- Covers a service opening in the flank of a vehicle, through which a fitter reaches leads and panel nuts.
- Datum: the opening's centre, on the flank's outer face.
- Opening: 360 mm along the vehicle, 260 mm high, corners of 20 mm.
- Four M5 threads in the flank at ±195 mm along and ±145 mm up and down.
- A contact edge runs along the flank, its top 165 mm below the datum. It stands out 60 mm and must stay the outermost thing.
- It has to come off without prying once its screws are out.
- Indoors; no load but a knock or a hand.
- 4 a year.

Nothing loads this cover, so it can be a flat sheet: 3 mm S235, laser-cut and painted, about 3 kg. With its screw heads it stands out less than 6 mm, far inside the contact edge.

At 420 x 320 it overlaps the opening by 30 all round. That puts the four screw holes 15 in from its edges, over the flank's threads, and leaves 5 between its lower edge and the contact edge. The holes are 5.5 for M5 and the corners are rounded to 15.

A 30 mm finger hole, 90 above the centre, replaces a handle. It lies wholly over the opening, so a finger can hook behind the sheet, and being above the centre of gravity it lets the door hang upright as it comes away. Straight from the laser, its edge and the sheet's outline are sharp, and can cut the hand that takes the door's 3 kg, so both are broken by 0.3 on both faces before painting.

CAD program (FreeCAD, mm):

```python
"""Flank door."""

import FreeCAD as App
import Part
from FreeCAD import Vector

FLANK_DOOR = (420, 320)
DOOR_EDGE = 15
FINGER_HOLE = 30
FINGER_Z = 90
PANEL = 3  # sheet of fascia, doors and cabinets
# EDGE_BREAK = 0.3 on the outline and the finger hole, both faces, before painting; too small to draw


def corners(x, y):
    return [(sx * x, sy * y) for sx in (-1, 1) for sy in (-1, 1)]


def hole(shape, d, z0, z1, spots=((0, 0),)):
    return shape.cut([Part.makeCylinder(d / 2, z1 - z0, Vector(x, y, z0)) for x, y in spots])


def slab(w, h, z0, z1, r):
    box = Part.makeBox(w, h, z1 - z0, Vector(-w / 2, -h / 2, z0))
    upright = [e for e in box.Edges if e.BoundBox.ZLength > (z1 - z0) / 2]
    return box.makeFillet(r, upright)


FLANK_DOOR_SCREWS = corners(FLANK_DOOR[0] / 2 - DOOR_EDGE, FLANK_DOOR[1] / 2 - DOOR_EDGE)


def flank_cover():
    cover = slab(*FLANK_DOOR, 0, PANEL, 15)
    return hole(cover, 5.5, 0, PANEL, FLANK_DOOR_SCREWS)


door = flank_cover()
door = hole(door, FINGER_HOLE, 0, PANEL, [(0, FINGER_Z)])

result = door
Part.show(result)
```
